This cover closes the belt side of a robot's shoulder and carries and cools the shoulder motor's drive board. Use the pitch axis on the seam plane as the origin, with z up the link.

The housing's edge is a head of radius 57 round the axis, running into hollow flanks of radius 850, 104 apart at the narrowest (z = −95). It ends square at z = −155. Its M3 threads, 7 deep, are at (0, 51.5), (±51.1, −7), (±47.3, −59) and (±46.7, −114).

The board is 44 × 72 × 1.6, with holes for M2.5 at (±18.5, −80.5) and (±18.5, −145.5). Its parts face the housing and may reach 5 mm past the seam, except over the belt guard. Under the board this stands 0.2 mm out of the housing, up to 22 each side of the middle and down to z = −124. A thermal pad, 4 thick when pressed, goes behind the board. A cable coil, at rest, stands 11 mm out of the housing, within 31 of the axis.

Expect knocks but no working load. Stay within 25 mm of the seam. Make 50 a year.

Cooling the board decides the material: the cover is its heat sink, so it is aluminium 6061-T6, milled from both sides and anodised. At 50 a year, no mould or die has to be paid for.

The cover is 20 mm deep with a 2.5 mm roof. Four seats stand 4 mm off the roof, which is the pressed pad's thickness. Their M2.5 threads are 4.2 deep in 6.5 mm of metal, so they do not break through.

A wide bevel runs from the crown down to a 2.5 mm rim round head and flanks, and takes away metal and sharp edges. The inside follows it in steps, which a flat cutter can make without tilting. Over the resting cable coil the room is 17.5 mm deep, against the 11 needed.

Seven counterbores of 6 mm sink the M3 heads almost wholly into the bevel and leave 2 mm under each, so an M3x8 takes 6 mm of thread.

CAD program (FreeCAD, mm):

```python
"""Shoulder cover, drawn in its place on the link: the pitch axis runs along Y at z = 194, the seam is at y = -78, and the cover stands out toward -Y."""

import math

import FreeCAD as App
import Part
from FreeCAD import Vector

WALL = 3
FINE_R = 5.7  # inside corners of shallow pockets
EDGE_IN = 5.5
PITCH = {2: 0.4, 2.5: 0.45, 3: 0.5, 4: 0.7, 5: 0.8, 8: 1.25, 12: 1, 16: 1.5}
CLEAR = {2: 2.4, 2.5: 2.9, 3: 3.4, 4: 4.5, 5: 5.5, 8: 9, 12: 12.5, 16: 16.5}


class SHOULDER:
    length = 194
    head = 57
    waist = 52
    flank = 850
    heel = 39
    seam = 78
    cover = 20
    bevel = 23
    rows = (7, 59, 114)


COVER_RIM, COVER_BLEND, COVER_END, COVER_TOP, COVER_LAND, COVER_SEAT, HEAD_ROOM = 2.5, 10, 7, 2.5, 10, 2, 6
BOARD = (72, 44, 1.6)
BOARD_HOLES = (65, 37)
BOARD_LIFT = 4
BOARD_SEAT = 3  # from a screw to the edge of its seat
FRONT, BACK = Vector(0, -1, 0), Vector(0, 1, 0)


def corners(x, y, centre=(0, 0)):
    return [(centre[0] + i * x, centre[1] + j * y) for i, j in ((-1, -1), (1, -1), (1, 1), (-1, 1))]


def waist_at(link):
    return math.sqrt((link.head + link.flank) ** 2 - (link.waist + link.flank) ** 2)


def half_width(link, along):
    return link.waist + link.flank - math.sqrt(link.flank**2 - (along - waist_at(link)) ** 2)


def cover_screws(arm):
    return [(0, arm.length + arm.head - EDGE_IN), *((k * (half_width(arm, a) - EDGE_IN), arm.length - a) for a in arm.rows for k in (-1, 1))]


def cover_board_z(arm):
    return arm.heel + 6 + BOARD[0] / 2


def bore(shape, places, y, d, depth, way):
    """Holes at the given x and z that start at y and run along way."""
    return shape.cut([Part.makeCylinder(d / 2, depth, Vector(x, y, z), way) for x, z in places])


def tap(shape, places, y, m, depth, way, spare=3):
    """A thread, and under it some spare pitches of its drilled hole."""
    shape = bore(shape, places, y, m, depth, way)
    return bore(shape, places, y, m - PITCH[m], depth + spare * PITCH[m], way)


def cheek_outline(arm, y, inset=0.0, end=0.0):
    """A round head and two hollow flanks that run from it to the heel, on the plane at y."""
    reach = arm.length - arm.heel - end
    middle, r = waist_at(arm), arm.flank + inset
    share = (arm.head - inset) / (arm.head + arm.flank)
    flank = [Vector(arm.waist + arm.flank - math.sqrt(r**2 - (a - middle) ** 2), y, arm.length - a) for a in (middle * share, reach / 2, reach)]
    other = [Vector(-p.x, p.y, p.z) for p in flank]
    curves = [
        Part.Arc(flank[0], Vector(0, y, arm.length + arm.head - inset), other[0]),
        Part.Arc(*other),
        Part.LineSegment(other[-1], flank[-1]),
        Part.Arc(*flank[::-1]),
    ]
    return Part.Face(Part.Wire([c.toShape() for c in curves]))


def milled(arm, inset, end, depth):
    """A pocket inside the outline, with its inside corners rounded."""
    pocket = cheek_outline(arm, -arm.seam, inset, end).extrude(FRONT * depth)
    sharp = [e for e in pocket.Edges if e.BoundBox.YLength > 1 and e.CenterOfMass.z < arm.heel + end + 1]
    return pocket.makeFillet(FINE_R, sharp)


def band(arm, half, z0, z1, depth):
    box = Part.makeBox(2 * half, depth, z1 - z0, Vector(-half, -arm.seam - depth, z0))
    return box.makeFillet(FINE_R, [e for e in box.Edges if e.BoundBox.YLength > 1])


def cover_slope(arm):
    return (arm.cover - COVER_RIM) / arm.bevel


def crown_arcs(skin):
    crown = min(skin.Faces, key=lambda f: f.CenterOfMass.y)
    return [e for e in crown.Edges if isinstance(e.Curve, Part.Circle)]


def cover_skin(arm):
    """A lid with a wide bevel round its head and flanks, and a rounded heel."""
    slope, over = cover_slope(arm), 5
    skin = cheek_outline(arm, -arm.seam - arm.cover, -over, -20).extrude(BACK * (arm.cover + 10))
    # the first size runs down the side walls, the second across the crown
    skin = skin.makeChamfer((arm.bevel + over) * slope, arm.bevel + over, crown_arcs(skin))
    skin = skin.makeFillet(COVER_BLEND, crown_arcs(skin))
    skin = skin.common(Part.makeBox(200, arm.cover + 1, 300, Vector(-100, -arm.seam - arm.cover - 1, arm.heel)))
    heel = min(skin.Faces, key=lambda f: f.CenterOfMass.z)
    skin = skin.makeFillet(COVER_END, [e for e in heel.Edges if e.CenterOfMass.y < -arm.seam - 1])
    return skin.common(cheek_outline(arm, 1 - arm.seam, 0, -1).extrude(FRONT * (arm.cover + 2)))


def cover_rooms(arm):
    """Each step of the inside. The four corners that the last one leaves are the board's seats."""
    roof, rooms, deepest = arm.cover - COVER_TOP, [], 0
    for inset in (COVER_LAND, (COVER_LAND + arm.bevel + 1) / 2, arm.bevel + 1):
        depth = round(min(COVER_RIM + (inset - WALL) * cover_slope(arm), roof - BOARD_LIFT), 1)
        if depth > deepest:
            rooms.append(milled(arm, inset, 5, depth))
            deepest = depth
    middle, half = cover_board_z(arm), arm.waist - arm.bevel - 1.5
    room = band(arm, BOARD_HOLES[1] / 2 - BOARD_SEAT, arm.heel + 5.5, middle + BOARD_HOLES[0] / 2 + 20, roof)
    room = room.multiFuse([
        band(arm, half, middle - BOARD_HOLES[0] / 2 + BOARD_SEAT, middle + BOARD_HOLES[0] / 2 - BOARD_SEAT, roof),
        band(arm, half, middle + BOARD_HOLES[0] / 2 + BOARD_SEAT, arm.length, roof),
        Part.makeCylinder(arm.head - arm.bevel - 1.5, roof, Vector(0, -arm.seam, arm.length), FRONT),
    ]).removeSplitter()
    return [*rooms, room]


def cover_board_bolts(arm):
    return corners(BOARD_HOLES[1] / 2, BOARD_HOLES[0] / 2, (0, cover_board_z(arm)))


arm = SHOULDER

cover = cover_skin(arm)
for room in cover_rooms(arm):
    cover = cover.cut(room)
cover = tap(cover, cover_board_bolts(arm), -arm.seam - arm.cover + COVER_TOP + BOARD_LIFT, 2.5, 4.2, FRONT, spare=2)
cover = bore(cover, cover_screws(arm), -arm.seam, CLEAR[3], arm.cover, FRONT)
cover = bore(cover, cover_screws(arm), -arm.seam - arm.cover, HEAD_ROOM, arm.cover - COVER_SEAT, BACK)

result = cover
Part.show(result)
```
